We need a shelf for three circuit boards above a power supply, 300 a year. Datum: x from the left case wall's inner face, y from the case's rear, z from its underside.

It spans to a partition at x 271.5. M3 screws come through both walls at y 130, 250, 370, z 88.5. The floor is at z 8 and the lid at z 147.5.

Boards, on M3 standoffs 5 mm in from their edges: 84 x 210 at (60.5, 230), 84 x 90 at (170.5, 165), 110 x 90 at (170.5, 295). The tallest stack is 47 mm with its screw heads. A plate under the first board brings in 17 W of heat and is screwed from below at x 48.5 and 72.5, y 228 and 318. Two more M3 screw ends come through at x 60.5, y 302.8 and 321.2.

The supply is 126.5 wide, centred at x 191.5, y 113 to 393, top z 90. It blows out at its rear end, and that hot air must not return to its front. The case fan draws it off through a window in the partition, y 43 to 93, z 22 to 82. Mains wires run along the floor at x 60 to 135, up to z 40. A cable in a 20 mm grommet rises at (116.5, 352).

The deck carries boards and also has to steer air, and one folded sheet does both. It is 1.5 mm steel, punched, folded and zinc-plated; the metal under the plate also takes up its 17 W.

Its top lies at z 98.5. That leaves 7 mm between supply and sheet, and 2 mm between the tallest stack and the lid. The sides turn down 16 mm and have collars tapped M3, so the screws come in from outside both walls.

The rear edge turns down as an apron to z 11, 2 mm behind the supply. An opening 122 mm wide, up to z 80, lets the exhaust out, and the rest of the apron is there to keep it from flowing back round the supply. A second opening, 80 mm wide and up to z 42, passes the mains wires.

The wire opening runs 8 mm into the first and by itself leaves 70 x 34 mm open beside the supply, where hot air can flow back. So a sheet of flame-retardant closed-cell foam, 80 x 44 x 5 mm, closes it round the wires. It is glued to the apron's rear face from x 50.5 to 130.5 and from the floor to z 52, and slit from below up to z 40, so the deck can be lowered over the wires. Gaps of up to 4.5 mm stay at the apron's edges and beside the supply.

Twelve 4.2 mm holes take pressed-in standoffs.

CAD program (build123d, mm):

```python
"""Deck. Here x = 0 is the middle of the case, 213.5 mm from the left wall's inner face; y and z are the brief's."""

from build123d import *

RIGHT, FRONT, UP = Vector(1, 0, 0), Vector(0, 1, 0), Vector(0, 0, 1)
LEFT = -RIGHT
DOWN = -UP
CUT = Mode.SUBTRACT


def seats(out, points):
    """Places whose z axis points along out."""
    return [Plane(tuple(point), z_dir=out).location for point in points]


def on_rear(x, z, proud=0):
    return Plane.XZ.location * Pos(x, z, proud)


def corners(place, dx, dy, z=0):
    return [place * Pos(i * dx / 2, j * dy / 2, z) for i in (-1, 1) for j in (-1, 1)]


def pair(place, dx, dy, z=0):
    return [place * Pos(i * dx / 2, i * dy / 2, z) for i in (-1, 1)]


def raised(places, z):
    return [place * Pos(0, 0, z) for place in places]


def behind(places, depth):
    """The far face of a stack so deep, seen from behind."""
    return [place * Rot(180, 0, 0) for place in raised(places, -depth)]


T = 1.5
BEND, LIP, INSET = 2 * T, 16, 10  # from a corner to the end of its bend, its flange and its screws
COLLAR = 1.3  # a collar gives 2.8 of M3 thread, more than a nut: the screw breaks first
CLEAR = {3: 3.4, 4: 4.5, 5: 5.5}
STANDOFF_D = 4.2
STANDOFF_H = 8
BOARD_T = 1.6
BOARD_RIM = 5
WIDTH, HEIGHT = 430, 149
DEPTH = 450
SIDE_X, INNER_X, MID_Z = WIDTH / 2, WIDTH / 2 - T, HEIGHT / 2
LAMP_X = -118
LAMP_Z = 94
WALL_SCREW_PITCH = 45
FLOOR_Z = 8
DECK_Z, DECK_Y, DECK_L = 98.5, 250, 275
FAN_GATE, WIRE_GATE, WIRE_GATE_X = (122, 72), (80, 34), -115  # openings in the deck's apron; slit foam closes the second round its wires
WALL_X = 58
GROMMET_HOLE = 20
OUTPUT_SIZE, DRIVER_SIZE, CONTROL_SIZE, LAMP_SIZE, FUSE_SIZE = (84, 210), (84, 90), (110, 90), (70, 60), (36, 90)
LOAD_Y = 82
LOAD_HOLES = 18.4
LOAD_EAR = 2
LOAD_PLATE_T = 5
LOAD_PLATE_Y = 43
LOAD_PLATE_HOLES = (24, 90)
LAMPS = on_rear(LAMP_X, LAMP_Z, STANDOFF_H + BOARD_T - DEPTH) * Rot(0, 180, 0)
SUPPLY, AUX, FILTER, CONTACTOR = (Pos(x, y, FLOOR_Z) for x, y in ((-22, 253), (-183, 345), (-128, 180), (-122, 315)))
FUSES = Pos(-5, 78, FLOOR_Z - T + STANDOFF_H) * Rot(0, 0, 90)  # in the open bay behind the deck
OUTPUT, DRIVER, CONTROL = (Pos(x, y, DECK_Z - T + STANDOFF_H) for x, y in ((-153, 230), (-43, 165), (-43, 295)))
LOAD_SEAT = OUTPUT * Pos(0, 0, T - STANDOFF_H + LOAD_PLATE_T)
DECK_GROMMET = Pos(-97, 352, DECK_Z)


def board_holes(place, size, z=0):
    return corners(place, size[0] - 2 * BOARD_RIM, size[1] - 2 * BOARD_RIM, z)


def side_seats(k, spots):
    return seats(RIGHT * k, [(k * SIDE_X, y, z) for y, z in spots])


END_SPOTS = [(y, MID_Z + k * WALL_SCREW_PITCH) for y in (INSET, DEPTH - INSET) for k in (-1, 1)]
FLOOR_SPOTS = [(y, FLOOR_Z - T + INSET) for y in (45, 165, 285, 405)]
DECK_SPOTS = [(DECK_Y + dy, DECK_Z - INSET) for dy in (-120, 0, 120)]
LEFT_SCREWS = side_seats(-1, END_SPOTS + FLOOR_SPOTS + DECK_SPOTS)
DECK_SCREWS = seats(RIGHT, [(WALL_X + T, y, z) for y, z in DECK_SPOTS])
LID_POSTS = board_holes(OUTPUT, OUTPUT_SIZE, BOARD_T) + board_holes(DRIVER, DRIVER_SIZE, BOARD_T)
LOAD_THREADS, LOAD_PLATE_THREADS = pair(Pos(0, LOAD_Y), 0, LOAD_HOLES), corners(Pos(0, LOAD_PLATE_Y), *LOAD_PLATE_HOLES)
LOAD_SCREWS = [LOAD_SEAT * at for at in raised(LOAD_THREADS, LOAD_EAR)]
LOAD_PLATE_SCREWS = [LOAD_SEAT * at for at in behind(LOAD_PLATE_THREADS, LOAD_PLATE_T + T)]
CONTROL_SCREWS, FUSE_SCREWS = board_holes(CONTROL, CONTROL_SIZE, BOARD_T), board_holes(FUSES, FUSE_SIZE, BOARD_T)
LAMP_SCREWS = board_holes(LAMPS * Rot(180, 0, 0), LAMP_SIZE)
FLOOR_STANDOFFS, DECK_STANDOFFS, LAMP_STANDOFFS = (
    raised(heads, -BOARD_T - STANDOFF_H) for heads in (FUSE_SCREWS, LID_POSTS + CONTROL_SCREWS, LAMP_SCREWS))


def flange(corner, web, way, length, leg=LIP, t=T):
    """A right-angle bend and its leg. From the middle of the outer corner the sheet lies along web, the leg along way."""
    with BuildSketch(Plane(corner, x_dir=web, z_dir=web.cross(way))) as section:
        with Locations((2 * t, 2 * t)):
            Circle(2 * t)
            Circle(t, mode=CUT)
        Rectangle(2 * t, 2 * t, align=Align.MIN, mode=Mode.INTERSECT)
        with Locations((0, 2 * t)):
            Rectangle(t, leg - 2 * t, align=Align.MIN)
    extrude(section.sketch, length / 2, both=True)


def rounds(*steps, mode=Mode.ADD):
    """Cylinders on the z axis: (diameter, from, to)."""
    for d, low, high in steps:
        with Locations((0, 0, (low + high) / 2)):
            Cylinder(d / 2, high - low, mode=mode)


def block(width, length, low, high, mode=Mode.ADD):
    with Locations((0, 0, (low + high) / 2)):
        Box(width, length, high - low, mode=mode)


def holes(places, d, depth=T):
    with Locations(*places):
        rounds((d, -depth, 0), mode=CUT)


def collars(sheet, screws):
    """Drawn collars, tapped M3, for those screws that meet this sheet one thickness under their heads."""
    met = [at for at in raised(screws, -T) if sheet.part.is_inside((at * Pos(0, 0, -T / 2)).position)]
    with Locations(*met):
        rounds((3 + T, -T - COLLAR, -T))
    holes(met, 3, T + COLLAR)


middle, width, rear = (WALL_X - INNER_X) / 2, WALL_X + INNER_X, DECK_Y - DECK_L / 2 - BEND
with BuildPart() as deck:
    with Locations((middle, DECK_Y)):
        block(width - 2 * BEND, DECK_L, DECK_Z - T, DECK_Z)
    for k in (-1, 1):
        flange((middle + k * width / 2, DECK_Y, DECK_Z), LEFT * k, DOWN, DECK_L)
    flange((middle, rear, DECK_Z), FRONT, DOWN, width - 3 * BEND, DECK_Z - FLOOR_Z - BEND)
    for x, (wide, high) in ((SUPPLY.position.X, FAN_GATE), (WIRE_GATE_X, WIRE_GATE)):
        with Locations((x, rear, FLOOR_Z)):
            block(wide, BEND, 0, high, CUT)
    holes(LOAD_PLATE_SCREWS + raised(LOAD_SCREWS, -LOAD_EAR - LOAD_PLATE_T), CLEAR[3])
    holes(raised(DECK_STANDOFFS, T), STANDOFF_D)
    holes([DECK_GROMMET], GROMMET_HOLE)
    collars(deck, LEFT_SCREWS + DECK_SCREWS)

result = deck.part
```
